Inside a robot's elbow, a 32 mm shaft spins at 2,080 rpm close to loose wiring. Keep the two apart, and give the wiring somewhere to be tied. Datum is midway between two M5 threads, 24 mm apart front to back, in an upright machined face. The shaft runs front to back too, its axis 33 mm above the datum and 19 mm behind that face's plane, on the far side from the wires. A motor flange's top edge is 7 mm below the datum. The main bundle, 12 mm thick, crosses over the shaft with its underside 57 mm above the datum, and wants a tie 24 mm out from the face. A thinner branch goes forward from there and wants another tie 44 mm ahead, about 50 mm out. The wires must not shift as the arm swings. Oily air may get in. 1,000 a year.

The face's plane passes 19 − 16 = 3 mm from the shaft, so a flat sheet screwed to it already makes the wall. It is 2 mm mild steel, laser cut and zinc plated. It reaches from 40 mm behind the datum to 84 mm ahead. Its lower edge stops 6 mm below the screws, 1 mm above the motor. Its upper edge is level with the shaft's top, at 49 mm.

Both ties sit on tongues that are part of the same sheet. They bend away from the shaft along one line, so one stroke of the press makes both. Their tops lie 57 mm above the screws.

The first tongue is 18 mm wide and reaches 33 mm out. It narrows to 10 mm at 24 mm out, so a tie round this neck can't slide along. The second is 14 mm wide, stands 44 mm ahead and reaches 57 mm out, with a slot 41 mm out for the branch's tie. The free corners are rounded to spare the wires.

CAD program (build123d, mm):

```python
"""Shaft guard. The origin is the brief's datum, but the part lies on its back: +x is up, +y ahead, and +z out from the face, toward the wires."""

import math
from collections import namedtuple
from build123d import *

RIGHT = (1, 0, 0)
LEFT = (-1, 0, 0)
REAR = (0, -1, 0)
UP = (0, 0, 1)
STOCK = 3  # machining allowance on castings
LEAD = 0.5  # lead-in chamfer
PITCH = {3: 0.5, 4: 0.7, 5: 0.8, 6: 1, 8: 1.25, 10: 1.5, 12: 1.5, 25: 1.5}
CLEAR = {3: 3.4, 4: 4.5, 5: 5.5, 6: 6.6, 8: 9, 10: 11, 16: 18}
RING_LEAD = 2
RING_LEAD_ANGLE = 30
Facing = namedtuple("Facing", "on size inner height", defaults=(0, STOCK + 1))  # size: a diameter, or width and height
Bore = namedtuple("Bore", "on d depth cored start fit funnel", defaults=(0, True, False))
Holes = namedtuple("Holes", "on points kind d depth through sink passage", defaults=(False, None, 0))  # kind: drill, ream, tap or spot; passage: how deep the tap drill goes on
FACING_CORNER = 10


def face(origin, out):
    """A face's plane. Its x is the piece's x; on faces that look left or right its y is up."""
    return Plane(origin, x_dir=(0, out[0], 0) if out[0] else RIGHT, z_dir=out)


def spots(on, points, lift=0):
    return [on.location * Pos(x, y, lift) for x, y in points]


ELBOW_MOTOR_PAD = face((6, 0, 0), LEFT)
SLOT_TRAVEL = 3
GUARD_HOLES = Holes(Plane(ELBOW_MOTOR_PAD.origin + Vector(0, 0, 47), x_dir=UP, z_dir=LEFT), [(0, -12), (0, 12)], "tap", 5, 10)


def polygon(on, points):
    """A sketch through (x, y) corners; a third number rounds that corner."""
    with BuildSketch(on) as drawn:
        Polygon(*[p[:2] for p in points], align=None)
        for x, y, radius in (p for p in points if len(p) == 3):
            fillet(drawn.vertices().sort_by_distance((x, y, 0))[0], radius)
    return drawn.sketch


def oblong(on, width, height, radius=0, at=((0, 0),)):
    with BuildSketch(on) as drawn, Locations(*at):
        RectangleRounded(width, height, radius) if radius else Rectangle(width, height)
    return drawn.sketch


def discs(on, d, at=((0, 0),)):
    with BuildSketch(on) as drawn, Locations(*at):
        Circle(d / 2)
    return drawn.sketch


def pilot_drill(holes):
    """The drill that goes first, and how deep its full diameter goes."""
    if holes.kind == "tap":
        return round(holes.d - PITCH[holes.d] + 0.01, 1), holes.passage or holes.depth + (2.5 if holes.through else 3) * PITCH[holes.d]
    if holes.kind == "ream":
        return holes.d - 0.2, holes.depth + 1
    return holes.d, holes.depth + 0.5 * holes.through


def hole_profile(holes):
    d, deep = pilot_drill(holes)
    sink_d, sink_deep = holes.sink or (holes.d, 0)
    line = [(0, 1), (sink_d / 2, 1)] + ([(sink_d / 2, -sink_deep), (holes.d / 2, -sink_deep)] if holes.sink else [])
    if d != holes.d:
        full = deep - 0.25 if holes.through else holes.depth
        line += [(holes.d / 2, -full), (d / 2, -full)]
    return line + [(d / 2, -deep), (0, -deep - (holes.kind != "spot") * d / 2 * math.tan(math.radians(20)))]


def cutter_path(cut):
    """The solids that one machined feature takes away."""
    if isinstance(cut, Holes):
        profile, places = hole_profile(cut), spots(cut.on, cut.points)
    elif isinstance(cut, Bore):
        r, top = cut.d / 2, -cut.start
        deep, slope = (RING_LEAD, math.tan(math.radians(RING_LEAD_ANGLE))) if cut.funnel else (LEAD, 1)
        mouth = [(r, top - deep), (r + (deep + 0.2) * slope, top + 0.2)] if cut.fit else [(r, top + 0.2)]
        profile, places = [(0, -cut.depth), (r, -cut.depth), *mouth, (0, top + 0.2)], [cut.on.location]
    elif isinstance(cut.size, tuple):
        return [extrude(oblong(cut.on, *cut.size, FACING_CORNER), cut.height, mode=Mode.PRIVATE)]
    else:  # a negative inner diameter is a boss that stays
        boss, r = max(-cut.inner, 0) / 2, cut.size / 2
        profile, places = [(boss, 0), (r, 0), (r, cut.height), (boss, cut.height)], [cut.on.location]
    tool = revolve(polygon(Plane.XZ, profile), Axis.Z, mode=Mode.PRIVATE)
    return [place * tool for place in places]


def machine(cuts):
    """Takes faces, then bores, then holes out of the piece that is being built."""
    for kind in (Facing, Bore, Holes):
        if tools := [tool for cut in cuts if isinstance(cut, kind) for tool in cutter_path(cut)]:
            add(tools, mode=Mode.SUBTRACT)


Plate = namedtuple("Plate", "outline thick holes slots slot_angle taps", defaults=((), 0, ()))
GUARD_THICK, GUARD_KNEE, GUARD_TONGUE_Y = 2, 53, 44
GUARD_BEND = math.pi / 2 * 1.38 * GUARD_THICK
SHAFT_GUARD = Plate([(-6, -40, 4), (49, -40, 4), (49, -9), (72, -9, 1), (73, -5, 1), (81, -5, 1), (82, -9, 1), (86, -9, 2), (86, 9, 2), (82, 9, 1), (81, 5, 1), (73, 5, 1), (72, 9, 1), (49, 9),
                     (49, GUARD_TONGUE_Y - 7), (110, GUARD_TONGUE_Y - 7, 3), (110, GUARD_TONGUE_Y + 7, 3), (49, GUARD_TONGUE_Y + 7), (49, 84, 4), (-6, 84, 4)],
                    GUARD_THICK, [(CLEAR[5], GUARD_HOLES.points)], [(94, GUARD_TONGUE_Y)], 90)


def plate(sizes):
    with BuildPart() as piece:
        extrude(polygon(Plane.XY, sizes.outline), sizes.thick, UP)
        for d, points in sizes.holes:
            extrude(discs(Plane.XY, d, points), sizes.thick, mode=Mode.SUBTRACT)
        if sizes.slots:
            with BuildSketch(), Locations(*sizes.slots):
                SlotCenterToCenter(SLOT_TRAVEL, CLEAR[4], sizes.slot_angle)
            extrude(amount=sizes.thick, mode=Mode.SUBTRACT)
        machine(sizes.taps)
    return piece.part


flat, knee, outer = plate(SHAFT_GUARD), Plane.YZ.offset(GUARD_KNEE), 2 * GUARD_THICK
web, tongues = flat.split(knee, Keep.BOTTOM), flat.split(knee.offset(GUARD_BEND), Keep.TOP)
with BuildPart() as guard:
    add(web)
    revolve(web.faces().group_by(Axis.X)[-1], Axis((GUARD_KNEE, 0, outer), REAR), 90)
    add([Pos(GUARD_KNEE + outer, 0, outer - GUARD_KNEE - GUARD_BEND) * Rot(0, -90, 0) * tongue for tongue in tongues])

result = guard.part
```
